Output-end bearing of a small brushed motor, never oiled in service.

- Shaft: hardened steel, 3.17 mm, turning either way at up to about 20,000 rpm.
- Housing: a drawn steel pocket of 9.0 mm bore. Measured forwards from the motor's mounting face, the bore is straight from 0.8 to 3.5 mm, where a lip with a 7 mm hole closes it. Behind 0.8 mm it flares out.
- A 7 mm nylon thrust washer on the shaft runs against the bearing's rear face, which should lie level with the mounting face.
- Running load: 3.5 N radial at 18,500 rpm. Stalled: 70 N radial.
- Air up to 40 °C, with dust.
- Cheap; 200,000 a year.

With no oiling in service, the bearing has to hold its own supply. Sintered bronze filled with oil does that, and pressing the powder gives the finished shape cheaply.

The length is 3.5 mm, from the lip to the mounting face, so the rear end serves as the thrust face. Running pressure is 3.5 N over 3.17 × 3.5 mm, or 0.32 MPa. At 3.1 m/s that makes about 1.0 MPa·m/s, within the 1.8 or so usual for this bronze. The stall load gives 6.3 MPa with the shaft at rest.

The outside is 9.05 mm, a 0.05 mm press in the pocket. The bore is 3.2 mm, 0.03 mm over the shaft, and the bush is pressed in on a pin so that the bore doesn't close. Both outer edges have 0.3 mm chamfers ending in 0.15 mm lands, because a chamfer run out to nothing would need a feather edge on the punch.

CAD program (OpenSCAD, mm):

```openscad
// Front bushing.

$fn = 96;

WALL = 1;
BOSS_D = 11;
SHAFT_BORE = 3.2;
BUSH_L = 3.5;  // pressed home on a pin that keeps the bore's size
BUSH_EDGE = 0.3;
BUSH_TIGHT = 0.05;
FRONT_SEAT = BOSS_D - 2 * WALL;

module bushing(seat) {
    r = (seat + BUSH_TIGHT) / 2;
    bore = SHAFT_BORE / 2;
    land = 0.15;
    edge = BUSH_EDGE;

    rotate_extrude()
        polygon([
            [bore, 0],
            [r - land - edge, 0],
            [r - land, edge],
            [r, edge],
            [r, BUSH_L - edge],
            [r - land, BUSH_L - edge],
            [r - land - edge, BUSH_L],
            [bore, BUSH_L],
        ]);
}

bushing(FRONT_SEAT);
```
